- Closes the battery bay on the back of a toy's handheld controller. A child must not open it by hand.
- Datum: centre of the controller's seam, y up, z toward the player; the back face is at z −23.
- Recess in the case: x ±21.15, from y −30.6 to 37, between z −23 and −21.
- At the recess's lower end the case's skin is 1.5 mm thick, with a free gap 24.4 mm wide behind it. The cover may slide 2.5 mm.
- Screw: 2.2 × 11 mm, with a plain neck of 1.5 mm over its first 6.2 mm. It must stay with the cover when undone.
- Screw boss: at (0,30), face at z −16.8, in a pocket 5.3 mm wide.
- Three cells of 11.5 g lie 0.4 mm above the cover; the controller falls from 0.85 m.
- 50,000 a year.

In the fall the cells bring 0.0345 kg × 9.81 × 0.85 m = 0.29 J onto the cover, which bows. A short catch could then slip out, so the hook is 24 mm wide and reaches 2.3 mm under the case's skin. It is 1.2 mm thick, with a 0.3 mm radius at its root. The plate is 2 mm thick and fills the recess's depth. Whether it holds is to be tested.

ABS suits the hook's small bend and matches a moulded case. At 50,000 a year a mould pays.

At the other end a 4.8 mm sleeve reaches the screw boss. Its outer lip has a 1.7 mm hole. The 2.2 mm thread is driven through it once; after that only the 1.5 mm neck turns there. Undone, the 4.8 mm of thread lies in the 5 mm bore behind the lip.

Five shallow grooves give the thumb a grip for the slide.

The model, in FreeCAD:

```python
"""Cell cover. Slides under the rear case's skin with its hook, and keeps its screw."""

import math
import FreeCAD as App
import Part
from FreeCAD import Vector

DRAFT = 1  # on walls and bosses
CORE_DRAFT = 0.6  # on ribs, deep cores and bores
HOOK_PLAY = 0.2
BACK_WALL = 1.5
BACK_Z = -23
CASE_CLEAR = 2.6
COVER_W, COVER_ENDS, COVER_T, COVER_SCREW_Y = 42, (-30.5, 33.5), 2, 30
COVER_HOOK_W, COVER_HOOK_L, COVER_HOOK_T, COVER_HOOK_R = 24, 2.4, 1.2, 0.3  # it stays under the case's skin when the cells bow the cover in a fall
COVER_NECK_L = 6.2
COVER_LIP_D, COVER_LIP_T, COVER_SLEEVE_D = 1.7, 1.2, 4.8  # the lip round its neck is narrower than its thread
COVER_SEAT = BACK_Z + COVER_NECK_L


def lean(height, degrees=DRAFT):
    """How far a drafted wall moves over that height."""
    return abs(height) * math.tan(math.radians(degrees))


def post(d, z0, z1, draft=DRAFT):
    """A boss or core pin, d across at z0, that narrows toward z1."""
    return Part.makeCone(d / 2, d / 2 - lean(z1 - z0, draft), abs(z1 - z0), Vector(0, 0, z0), Vector(0, 0, z1 - z0))


def pin(d, z0, z1):
    """A plain cylinder between two heights."""
    return Part.makeCylinder(d / 2, abs(z1 - z0), Vector(0, 0, min(z0, z1)))


def screw_keep(sleeve, bore, lip_d, lip_t, face, seat):
    """The sleeve for a captive screw, and its stepped hole. The screw is driven through the lip once; undone, its thread lies in the bore, behind the lip."""
    return post(sleeve, face + lip_t, seat, CORE_DRAFT), pin(lip_d, face, seat).fuse(post(bore, seat, face + lip_t, CORE_DRAFT))


def slot(length, width, height, center):
    """A slot along X, with round ends, that rises from its center."""
    r = width / 2
    x = length / 2 - r
    wire = Part.Wire([
        Part.LineSegment(Vector(-x, -r, 0), Vector(x, -r, 0)).toShape(),
        Part.Arc(Vector(x, -r, 0), Vector(x + r, 0, 0), Vector(x, r, 0)).toShape(),
        Part.LineSegment(Vector(x, r, 0), Vector(-x, r, 0)).toShape(),
        Part.Arc(Vector(-x, r, 0), Vector(-x - r, 0, 0), Vector(-x, -r, 0)).toShape(),
    ])
    return Part.Face(wire).extrude(Vector(0, 0, height)).translated(center)


low, high = COVER_ENDS
under, tip, heel = BACK_Z + BACK_WALL + HOOK_PLAY, low - COVER_HOOK_L, low + COVER_HOOK_T
sleeve, hole = screw_keep(COVER_SLEEVE_D, CASE_CLEAR, COVER_LIP_D, COVER_LIP_T, BACK_Z, COVER_SEAT)
sleeve = sleeve.translated(Vector(0, COVER_SCREW_Y, 0))
hole = hole.translated(Vector(0, COVER_SCREW_Y, 0))

cover = Part.makeBox(COVER_W, high - low, COVER_T, Vector(-COVER_W / 2, low, BACK_Z))
cover = cover.makeFillet(1, [e for e in cover.Edges if e.BoundBox.ZLength > COVER_T / 2])

# rounded at its root, with a lead-in under its tip
x = -COVER_HOOK_W / 2
root_y, root_z = low - COVER_HOOK_R, under - COVER_HOOK_R
bend = COVER_HOOK_R * math.sqrt(0.5)
sides = Part.makePolygon([Vector(x, y, z) for y, z in [
    (low, root_z),
    (low, BACK_Z),
    (heel, BACK_Z),
    (heel, under + COVER_HOOK_T),
    (tip, under + COVER_HOOK_T),
    (tip, under + 0.3),
    (tip + 0.3, under),
    (root_y, under),
]])
root = Part.Arc(Vector(x, root_y, under), Vector(x, root_y + bend, root_z + bend), Vector(x, low, root_z))
hook = Part.Face(Part.Wire(sides.Edges + [root.toShape()])).extrude(Vector(COVER_HOOK_W, 0, 0))

cover = cover.multiFuse([sleeve, hook]).removeSplitter()

# thumb grooves
grooves = [slot(16, 1.2, 0.3, Vector(0, 15 + 2.6 * i, BACK_Z)) for i in range(-2, 3)]
cover = cover.cut([hole] + grooves)

result = cover.removeSplitter()
Part.show(result)
```
